- The front half of a lid over the battery bay of a small model aircraft, opened by hand at every battery change.
- Coordinates: y aft from the aircraft's nose, z up from its belly, x from the centre line.
- Pod: the opening's front edge is at y = 67.75, and a ledge at z = 30 carries the lid along both sides. The outside must run flush with the pod's, whose widest line lies below the ledge: 62 mm wide and z 43 high at y = 68, 69.6 mm and 47.8 at y = 130.
- Ahead of the opening the pod's back is 0.9 mm thick, with two guides under it 14.8 mm apart.
- Rear half of the lid: glued on at y = 156, where the whole body is 68 mm wide and z 47.5 high. Two 2 mm dowels at x ±14, z 44.3 enter each half by 5 mm. The rear half holds the lid's back end down.
- Wires below reach z = 39.
- Suction at 30 m/s: about 3 N upward.
- Dry, 5 to 35 °C; 50 needed yearly.

Nothing may need a tool, so the front is held by a tongue. It is 14 mm wide and reaches nearly 5 mm under the pod's back, with 0.4 mm of play to each guide and 0.25 mm under the skin. The lid tips up at the rear and draws out aft.

Half the suction, 1.5 N at the tongue's end, bends its 1.7 mm root, 5.6 mm behind, with 8.4 N·mm, or about 1.2 MPa.

I print it in solid PLA with a 0.9 mm shell, standing on the rear joint face. There a 1 mm frame stiffens the open edge and gives the glue a face. The tongue then comes near the top of the print, and its underside runs into the skin on a slant, so it needs no support. A thin inward ledge along each lower edge rests on the pod's. Two bosses on the frame hold the dowels that align the two halves.

The part in build123d (millimetres):

```python
"""Front hatch."""

import math
from bisect import bisect
from functools import cache
from build123d import *

SKIN = 0.45  # one bead: wing, fins and tail
SHELL = 0.9
GLUE = 0.1  # play to each side in a glued or pushed seat
PIN_D, PIN_L = 2, 10  # alignment pins
PIN_HOLE, PIN_DEEP = PIN_D + 2 * GLUE, PIN_L / 2 + 0.4
LEAD_IN = 0.4
NOSE_Y = 55
JOINT_Y = 156
POD_ROWS = [(0, 6.6, 20.6, 7.4, 2.6, 14), (2, 10, 23, 5.4, 4.2, 14), (6, 13.8, 26, 3.8, 6.5, 14.3), (12, 17.2, 28.8, 2.5, 9, 14.8),
            (30, 23.6, 34.8, 1.1, 13.5, 17), (NOSE_Y, 29, 40.7, 0.4, 17.5, 19.5), (68, 31, 43, 0.2, 19, 20.5),
            (100, 33.8, 46.5, 0, 21, 22), (130, 34.8, 47.8, 0, 22, 23), (JOINT_Y, 34, 47.5, 0, 22, 24)]
BELLY_FLAT = 0.68  # of the half width
AERIAL_X, AERIAL_D, AERIAL_TOP, AERIAL_RAKE = 15, 4.4, 45, 8  # the top of the aerial's fairing rises with the back
AERIAL_FAIRING = (9, 12, 7.2)  # length ahead, length behind, width
BULKHEAD, BULKHEAD_WAY = 2, (17.8, 35.5)  # its opening: half width and top
POD_PINS = [(s * x, z) for s in (1, -1) for x, z in ((30, 25.5), (27, 7))]
HATCH_Y, HATCH_END, HATCH_Z, HATCH_R = 68, 234, 30, 4
HATCH_TAIL = [(202, HATCH_Z), (220, 32.3), (230, 36.5), (HATCH_END, 42)]  # its lower edge rises to the crown
HATCH_POINT = 1 / 8  # slope of its rear edge in plan
RIM_T = 1.0  # the ledge that it lies on
HATCH_PINS = [(-14, 44.3), (14, 44.3)]
BAY = [(24, NOSE_Y), (26, HATCH_Y), (29.3, 100), (30.4, 130), (29.5, JOINT_Y), (28.3, 175), (25, 203)]  # inner edge of the ledge
TONGUE_W, TONGUE_L, TONGUE_PLAY = 14, 5, 0.4
TRAY_Z, TRAY_T, TRAY_HALF, RAIL_X = 5, 1.2, 16.6, 13
DECK = TRAY_Z + TRAY_T
FRONT_TEETH = (144, 154)
TRAY_SLIDE, TRAY_PLAY = 4, 0.2  # the battery tray drops over its teeth, then slides forward, which brings the lens into the nose's hole; its play to each side
STRAP_W = 12
STRAP_Y = 75


def between(rows, at):
    """The row at that value of the first column, on curves through the rows that never overshoot them."""
    steps = [b[0] - a[0] for a, b in zip(rows, rows[1:])]
    rates = [[(v - u) / h for u, v in zip(a, b)] for a, b, h in zip(rows, rows[1:], steps)]
    slopes = [rates[0], *([2 * p * q / (p + q) if p * q > 0 else 0 for p, q in zip(a, b)] for a, b in zip(rates, rates[1:])), rates[-1]]
    k = min(max(bisect([r[0] for r in rows], at) - 1, 0), len(steps) - 1)
    t, h = (at - rows[k][0]) / steps[k], steps[k]
    return [(1 + 2 * t) * (1 - t) ** 2 * a + t * (1 - t) ** 2 * h * p + t * t * (3 - 2 * t) * b + t * t * (t - 1) * h * q
            for a, b, p, q in zip(rows[k], rows[k + 1], slopes[k], slopes[k + 1])]


def spread(a, b, count, bias=1):
    """Stations from a to b; a bias over 1 crowds them toward a."""
    return [a + (b - a) * (k / (count - 1)) ** bias for k in range(count)]


def inset(points, wall):
    """A chain of points, moved by wall to the right of its way."""
    ways = [(Vector(*b) - Vector(*a)).normalized() for a, b in zip(points, points[1:])]
    moved = []
    for point, a, b in zip(points, [ways[0], *ways], [*ways, ways[-1]]):
        shift = (a + b) * (wall / (1 + a.dot(b)))
        moved.append((point[0] + shift.Y, point[1] - shift.X))
    return moved


def fair_curve(points):
    """A smooth curve that follows a chain of points from its first to its last."""
    last = len(points) - 3
    return Edge.make_bspline(points, [0] * 3 + list(range(last + 1)) + [last] * 3, 3)


def prism(plane, outline, start, end):
    """An outline on a plane, drawn out from start to end along its normal."""
    face = Face(Wire.make_polygon([plane.offset(start).from_local_coords(p) for p in outline]))
    return Solid.extrude(face, plane.z_dir * (end - start))


def block(x0, x1, y0, y1, z0, z1):
    return Solid.make_box(abs(x1 - x0), y1 - y0, z1 - z0, Plane((min(x0, x1), y0, z0)))


def rod(start, way, length, d):
    return Solid.make_cylinder(d / 2, length, Plane(origin=start, z_dir=way))


def both_sides(*shapes):
    return [*shapes, *(shape.mirror(Plane.YZ) for shape in shapes)]


def shoulder(w, crown, top, foot):
    """Half of a back or belly, from beside the centre line to short of its foot."""
    run, drop = w - crown, top - foot
    return [(0.6 * crown, top), (crown, top), (crown + 0.33 * run, top - 0.09 * drop), (crown + 0.8 * run, top - 0.42 * drop), (crown + 0.97 * run, top - 0.75 * drop)]


def full_width(half):
    return [(-x, z) for x, z in half[::-1]] + half


def belly_flat(w):
    """The belly is boxy along the bay and rounds off toward the nose."""
    return w * min(BELLY_FLAT, 0.1 + w / 30, 0.3 + w / 55)


def pod_section(y, wall=0.0):
    _, w, top, belly, crown, mid = between(POD_ROWS, y)
    wall *= math.hypot(1, 0.8 * (between(POD_ROWS, y + 0.1)[1] - w) / 0.1)
    back = full_width(shoulder(w, crown, top, mid) + [(w, mid + 0.8), (w, mid)])
    under = full_width(shoulder(w, belly_flat(w), belly, mid) + [(w, mid - 0.8), (w, mid)])[::-1]
    return Wire([fair_curve([(x, y, z) for x, z in inset(chain, wall)]) for chain in (back, under)])


def pod_loft(y0, y1, wall=0.0):
    return Solid.make_loft([pod_section(y, wall) for y in spread(y0, y1, 8)])


AFT = Vector(0, 1, 0)
UP = Vector(0, 0, 1)


def pin_hole(joint, way, d=PIN_HOLE, depth=PIN_DEEP):
    """The socket of an alignment pin or magnet, to both sides of a joint face, with a lead-in at each mouth."""
    r, plane = d / 2, Plane(origin=joint, z_dir=way)
    half = [(0, depth), (r - 0.3, depth), (r, depth - 0.3), (r, 0.4), (r + 0.3, 0.1)]
    outline = [plane.from_local_coords((x, 0, z)) for x, z in half + [(x, -z) for x, z in half[::-1]]]
    return Solid.revolve(Face(Wire.make_polygon(outline)), 360, Axis(joint, way))


def grown_boss(root, foot, length, d, way=AFT):
    """A boss that grows out of a wall at root, so that it prints without support, and is d across from foot on."""
    circles = [Wire.make_circle(r, Plane(origin=at, z_dir=way)) for at, r in ((root, 0.3), (foot, d / 2), (Vector(foot) + way * length, d / 2))]
    return Solid.make_loft(circles, ruled=True)


def hatch_cutter(gap=0.0):
    """The hatch as seen from the side, drawn right across the fuselage."""
    front = HATCH_Y - gap
    with BuildPart() as cutter:
        with BuildSketch(Plane.YZ):
            with BuildLine():
                tail = [(y + gap * (z > HATCH_Z), z) for y, z in HATCH_TAIL]
                Spline(*tail, tangents=((1, 0), (0.3, 1)))
                Polyline(tail[-1], (tail[-1][0], 60), (front, 60), (front, HATCH_Z + HATCH_R))
                RadiusArc((front, HATCH_Z + HATCH_R), (front + HATCH_R, HATCH_Z), -HATCH_R)
                Line((front + HATCH_R, HATCH_Z), tail[0])
            make_face()
        extrude(amount=45, both=True)
        end = HATCH_END - 0.5 + gap
        add(prism(Plane.XY, [(-50, 0), (50, 0), (50, end - 50 * HATCH_POINT), (0, end), (-50, end - 50 * HATCH_POINT)], 0, 70), mode=Mode.INTERSECT)
    return cutter.part


def ledges():
    """The ledges of the bay and of the hatch, as one band each side that the hatch's edge splits."""
    outline = [(BAY[0][0], BAY[0][1] - 5), *BAY[1:], (40, BAY[-1][1]), (40, BAY[0][1] - 5)]
    return both_sides(prism(Plane.XY, outline, HATCH_Z - RIM_T, HATCH_Z + RIM_T))


def rails(y0, y1, tooth):
    """A tray lies on them. The flanks of their teeth are slanted, to print and to lead the tray in."""
    front, rear = tooth
    outline = [(y0, -1), (y1, -1), (y1, TRAY_Z), (rear, TRAY_Z), (rear - LEAD_IN, DECK), (front + 1.5, DECK), (front, TRAY_Z), (y0, TRAY_Z)]
    return both_sides(prism(Plane.YZ, outline, RAIL_X - SHELL / 2, RAIL_X + SHELL / 2))


def frame_opening():
    """The way through the frames at the joint of pod and centre section."""
    with BuildPart() as opening:
        with BuildSketch(Plane.XZ.offset(-JOINT_Y)) as outline:
            Polygon(*full_width([(21, 41.3), (28.5, 32), (26.5, 28.5), (26.5, 22), (30, 19), (30, 12), (23, 10), (23, TRAY_Z)]), align=None)
            fillet(outline.vertices(), 1.5)
        extrude(amount=3, both=True)
    return opening.part


def bulkhead_opening(foot=BULKHEAD_WAY[0]):
    """The way for the battery, the wires and the cooling air through the nose joint; in the pod its foot narrows to centre the tray."""
    side, top = BULKHEAD_WAY
    with BuildPart() as opening:
        with BuildSketch(Plane.XZ.offset(-NOSE_Y)) as outline:
            Polygon(*full_width([(side, top), (side, 24), (25.5, 24), (25.5, 16.8), (side, 16.8), (side, DECK + 3), (foot, DECK + 1), (foot, TRAY_Z - 1)]), align=None)
            fillet(outline.vertices().filter_by_position(Axis.Y, 10, 40), 1.5)
        extrude(amount=4, both=True)
    return opening.part


def aerial_fairing():
    ahead, behind, width = AERIAL_FAIRING
    with BuildPart() as fairing:
        with BuildSketch(Plane.XY.offset(34)):
            with BuildLine(Location((AERIAL_X, NOSE_Y))):
                for side in (1, -1):
                    half = side * width / 2
                    Bezier((0, -ahead), (0.4 * half, -ahead), (half, -ahead / 2), (half, 0))
                    Bezier((half, 0), (half, 0.4 * behind), (side * SKIN, behind))
                Line((SKIN, behind), (-SKIN, behind))
            make_face()
        extrude(amount=20)
        split(bisect_by=Plane((0, NOSE_Y, AERIAL_TOP)).rotated((AERIAL_RAKE, 0, 0)), keep=Keep.BOTTOM)
    return fairing.part


def aerial_sleeve():
    return rod((AERIAL_X, NOSE_Y, BULKHEAD_WAY[1]), UP, 12, AERIAL_D + 1.8)


def aerial_bore():
    return rod((AERIAL_X, NOSE_Y, 30), UP, 20, AERIAL_D)


@cache
def pod_shell():
    """Pod and front hatch, before the hatch's edge parts them."""
    with BuildPart() as room:
        add(pod_loft(NOSE_Y + BULKHEAD, JOINT_Y + 1, SHELL))
        add([*ledges(), aerial_sleeve()], mode=Mode.SUBTRACT)
        x = TONGUE_W / 2 + TONGUE_PLAY  # cheeks that centre the hatch's tongue
        add(both_sides(prism(Plane.XY, [(x, NOSE_Y), (x + 1.8, NOSE_Y), (x + 1.8, HATCH_Y - 1), (x + 0.9, HATCH_Y - 1), (x, HATCH_Y - 3)], 38.5, 50)), mode=Mode.SUBTRACT)
        strap_end = STRAP_Y + STRAP_W / 2 + TRAY_SLIDE
        strap_way = prism(Plane.YZ, [(STRAP_Y - STRAP_W / 2 - 1, 6), (STRAP_Y - STRAP_W / 2 - 1, 3.5), (strap_end + 0.5, 3.5), (strap_end + 3, 6)], -20, 20)
        add([rail - strap_way for rail in rails(NOSE_Y, JOINT_Y + 2, FRONT_TEETH)], mode=Mode.SUBTRACT)
        add([grown_boss((1.15 * x, JOINT_Y - 18, 18 + 1.1 * (z - 18)), (x, JOINT_Y - 7, z), 9, 5.4) for x, z in POD_PINS], mode=Mode.SUBTRACT)
        add(block(-40, 40, JOINT_Y - 1, JOINT_Y + 2, HATCH_Z + RIM_T / 2, 60), mode=Mode.SUBTRACT)  # the hatch's frame
        add([rod((x, JOINT_Y - 6.5, z), AFT, 9, 5.4) for x, z in HATCH_PINS], mode=Mode.SUBTRACT)
    with BuildPart() as shell:
        add(pod_loft(NOSE_Y, JOINT_Y))
        add(aerial_fairing() & block(0, 30, NOSE_Y, 100, 0, 60))
        add(room.part, mode=Mode.SUBTRACT)
        add([bulkhead_opening(TRAY_HALF + TRAY_PLAY), frame_opening(), aerial_bore()], mode=Mode.SUBTRACT)
        add([pin_hole((x, JOINT_Y, z), AFT) for x, z in POD_PINS + HATCH_PINS], mode=Mode.SUBTRACT)
    return shell.part


@cache
def make_front_hatch():
    def under_skin(y, depth):
        return y, between(POD_ROWS, y)[2] - depth
    with BuildPart() as hatch:
        add(pod_shell())
        add(hatch_cutter(), mode=Mode.INTERSECT)
        with BuildSketch(Plane.YZ):  # the tongue that reaches under the pod's back
            Polygon(under_skin(HATCH_Y - TONGUE_L, SHELL + 0.8), under_skin(HATCH_Y - TONGUE_L, SHELL + 1.7), under_skin(HATCH_Y + 3, SHELL + 2), under_skin(HATCH_Y + 8, SHELL / 2),
                    under_skin(HATCH_Y + 1.6, SHELL / 2), under_skin(HATCH_Y + 0.6, SHELL + 0.25), under_skin(HATCH_Y - 2, SHELL + 0.25), align=None)
        extrude(amount=TONGUE_W / 2, both=True)
    return hatch.part


result = make_front_hatch()
```
